Alcohol wiped over a keypad must not run in past its keys. The seal behind the keypad's front plate has to stop it without making the keys stick.

Datum: middle of the group of six keys, on the back of the front plate.

- Stems are 10 mm in diameter, three across at a pitch of 20.5 mm and two high at 21. They pass the plate in 10.3 mm holes.
- Each stem ends in a 12 mm collar, whose front lies 2.3 mm behind the plate when the key is out. Pressing moves it 0.25 mm further back.
- Small switches take 2.6 N each to press, and return the keys with less. The seal must not press on the collars.
- Spacers leave free room from x = -29 to 35; the panel's cut-out leaves 22.5 mm above and below.
- 1,200 a year, for rooms at 15 to 30 °C.

The seal should touch the stems and nothing else that moves. I cut it from soft self-adhesive EPDM foam, 2 mm thick, and stick it to the back of the plate. Its cells must be closed, as open ones would soak up the alcohol. That leaves 0.3 mm to the collars when the keys are out, and more when they are pressed, so the foam never pushes a key toward its switch.

Its six holes are 9.2 mm. On a 10 mm stem the foam is stretched by 0.4 mm a side. The stem can shift 0.15 mm to each side in its 10.3 mm hole, so 0.25 mm of that is left with the key hard over, for errors in cutting and sticking. Holes of 9.8 mm would give a lighter wipe, but too little to seal: they stretch the foam by only 0.1 mm a side, so a key pushed aside would open a gap of 0.05 mm and let alcohol in.

The smaller holes rub more, and the switch's return force, which is below its 2.6 N, has to overcome that. Whether the keys return freely, new and after long wiping, is to be tested with them.

One sheet of 57 x 39 serves all six keys. It keeps 3.4 mm of foam outside the outermost holes and stays 0.5 mm clear of the nearest spacer. A steel-rule die cuts outline and holes together, so their pitch is right without any setting.

The part in CadQuery (millimetres):

```python
"""Key gasket."""

import cadquery as cq

PLATE_R = 3
KEY_D = 10
KEY_X = 32
KEY_PITCH = (20.5, 21)
KEY_GASKET = (57, 39)
KEY_FOAM_T = 2
KEY_WIPE = 0.8  # a stem can shift 0.15 to each side, and must stay sealed
KEYS = [(KEY_X + i * KEY_PITCH[0], j * KEY_PITCH[1] / 2) for j in (1, -1) for i in (-1, 0, 1)]
holes = [(x - KEY_X, y) for x, y in KEYS]
hole = KEY_D - KEY_WIPE

result = (
    cq.Workplane("XY")
    .box(*KEY_GASKET, KEY_FOAM_T, centered=(True, True, False))
    .edges("|Z")
    .fillet(PLATE_R)
    .cut(cq.Workplane("XY").pushPoints(holes).circle(hole / 2).extrude(KEY_FOAM_T))
)
```
